Design the axle for a cam roller in a die-cast aluminium pulley half; there are three per pulley, so 60,000 a year. Radii are from the pulley's axis, and the axle lies along a radius.

It goes in from outside through a collar, reamed 8.00 mm from radius 61 to 66, then a steel washer (8.3 bore) and a phenolic roller (8.2 bore), and ends in an inner wall with a 6.00 mm hole between radii 42.5 and 38.2. A coil spring moves behind that wall at radius 34.5. An M4 screw crosses the way out, its near side at radius 66.5.

The roller presses sideways with up to 860 N near radius 53. At 8,000 rpm the axle must stay put, from -30 to 100 C. A dealer must be able to draw it out again from the outside.

The roller needs a hard, smooth track, and the puller needs a tough thread. I turn the pin from 16MnCr5, case harden it short of the thread, and grind it.

The body is 7.98 mm, so it slips through the collar and roller by hand. Only the outer 4.5 mm are ground to 8.03 mm and pressed, which keeps the pressing short. At 100 C the aluminium gives up only about 0.006 of that 0.03 mm.

A shoulder stops against the inner wall at radius 42.5, and a 6 mm tip, 4 mm long, rests in its hole without reaching the spring. The outer end is then at radius 66, 0.5 mm from the screw.

With supports about 23 mm apart, 860 N bends the body to roughly 100 MPa. An M4 thread in the outer end takes the puller.

CAD program (CadQuery, mm):

```python
"""Roller pin."""

import cadquery as cq

CHAMFER = 0.5
PIN_D = 8
PIN_L, TIP_D, TIP_L, TIP_FIT, TIP_RELIEF = 23.5, 6, 4, 0.01, 1.2  # shut in between its shoulder on the inner wall and the screw
PIN_PLAY, PIN_TIGHT, GRIP_L = 0.02, 0.03, 4.5  # the roller's track slips through the collar; only the outer end is pressed
PULLER_D, PULLER_L, PULLER_DRILL, PULLER_DEPTH = 4, 5, 3.3, 6.5  # M4 in the pin's outer end
UNDERCUT = 0.3

grip, body, tip, end = (PIN_D + PIN_TIGHT) / 2, (PIN_D - PIN_PLAY) / 2, (TIP_D - TIP_FIT) / 2, -PIN_L - TIP_L

# From its tip, through the grinding relief, to its outer end at z = 0
pin = (
    cq.Workplane("XZ")
    .moveTo(0, end)
    .lineTo(tip - CHAMFER, end)
    .lineTo(tip, end + CHAMFER)
    .lineTo(tip, -PIN_L - TIP_RELIEF)
    .lineTo(tip - UNDERCUT, 2 * UNDERCUT - PIN_L - TIP_RELIEF)
    .lineTo(tip - UNDERCUT, -PIN_L - CHAMFER)
    .tangentArcPoint((tip - UNDERCUT + CHAMFER, -PIN_L), relative=False)
    .lineTo(body - UNDERCUT, -PIN_L)
    .lineTo(body, UNDERCUT - PIN_L)
    .lineTo(body, -GRIP_L - UNDERCUT)
    .lineTo(grip, -GRIP_L)
    .lineTo(grip, -CHAMFER)
    .lineTo(grip - CHAMFER, 0)
    .lineTo(0, 0)
    .close()
    .revolve(360, (0, 0, 0), (0, 1, 0))
)

pin = pin.faces(">Z").workplane(origin=(0, 0, 0)).hole(PULLER_D, PULLER_L)
pin = pin.faces(">Z").workplane(origin=(0, 0, 0)).hole(PULLER_DRILL, PULLER_DEPTH)

result = pin
```
